In a small air cylinder this is the front half of a two-part piston in a 10 mm steel bore. From its front face, where a 9.3 mm soft bumper lies, the rod enters: 3.95 mm across to a shoulder at 2 mm depth, then 3.03 mm to be pressed in. One 10 x 7 x 2 mm U-cup seals toward the front. Behind it come a brittle 9 x 5 x 2 mm ring magnet and a 5 mm bore rubber washer, squeezed to 0.8 mm. The rear half follows at 6.7 mm; its flat face has a 3.35 mm mouth, and the rod's tail is riveted into its far end, which clamps the halves together. A wear ring on that half guides the piston to within 0.1 mm of centre, and steel must not touch the bore. Stops press the halves together with up to 360 N, which the magnet can't carry. Its field must reach switches outside. Make 100,000 a year, for damp air.

Austenitic 303 doesn't shield the magnet, doesn't rust and turns freely, so the part is made from bar with nearly all cuts in one chucking.

The head is 9.6 mm across. That leaves 0.2 mm a side to the bore, twice the possible offset. Its seal groove is 7 mm across and 2.2 mm wide for the 2 mm U-cup.

A 4.8 mm hub runs through the magnet and washer and ends at 6.7 mm, flush on the rear half. It takes the load past the magnet: the contact ring is about 6.8 mm², so 360 N gives 53 MPa. The magnet feels only the squeezed rubber.

The bore is stepped. A 4 mm socket, 2 mm deep, takes the rod's shoulder, and a reamed 3 mm bore takes the press fit. Both mouths are countersunk to lead the rod in.

CAD program (build123d, mm):

```python
"""Piston. Origin on the rod-side face. The hub carries the magnet and keeps the riveting load off it."""

from math import radians, tan
from build123d import *

ROD_D = 4
LEAD_IN = 0.3
PRESS_LEAD = LEAD_IN * tan(radians(30))  # radial size of a 30 degree lead-in
DRILL_POINT = 118
SEAT_D = 3
ROD_SOCKET = 2  # the rod's shoulder lies this deep in the piston
PISTON_D = 9.6  # clear of the bore: the wear ring carries the piston
END_LAND, LAND = 0.9, 0.8
SEAL_GROOVE_D, SEAL_GROOVE = 7, 2.2
EDGE_BREAK = 0.15
MAGNET_ID = 5
MAGNET_LENGTH = 2
WASHER_FITTED = 0.8
HUB_D = MAGNET_ID - 0.2
PISTON_HEAD = END_LAND + SEAL_GROOVE + LAND
PISTON_LENGTH = PISTON_HEAD + MAGNET_LENGTH + WASHER_FITTED


def half_section(points):
    """A closed outline of (radius, z) points, to be revolved about Z. A third value rounds that corner."""
    with BuildSketch(Plane.XZ) as sketch:
        with BuildLine():
            Polyline(*(point[:2] for point in points), close=True)
        make_face()
        for r, z, *blend in points:
            if blend:
                fillet(sketch.vertices().sort_by_distance((r, z, 0))[0], *blend)
    return sketch.sketch


def groove(at, width, d):
    """A groove in the piston's rim, as points of its outline."""
    return [(PISTON_D / 2, at), (d / 2, at), (d / 2, at + width), (PISTON_D / 2, at + width)]


r, hub, c = PISTON_D / 2, HUB_D / 2, EDGE_BREAK
with BuildPart() as piston:
    revolve(half_section([
        (0, 0), (r - LEAD_IN, 0), (r, LEAD_IN), *groove(END_LAND, SEAL_GROOVE, SEAL_GROOVE_D), (r, PISTON_HEAD - c), (r - c, PISTON_HEAD),
        (hub, PISTON_HEAD), (hub, PISTON_LENGTH - LEAD_IN), (hub - PRESS_LEAD, PISTON_LENGTH), (0, PISTON_LENGTH)]), Axis.Z)
    with Locations(Plane.YX):
        CounterSinkHole(ROD_D / 2, ROD_D / 2 + LEAD_IN, ROD_SOCKET, 90)
    with Locations(Plane.YX.offset(-ROD_SOCKET)):
        CounterSinkHole(SEAT_D / 2, SEAT_D / 2 + EDGE_BREAK, PISTON_LENGTH, DRILL_POINT)

result = piston.part
```
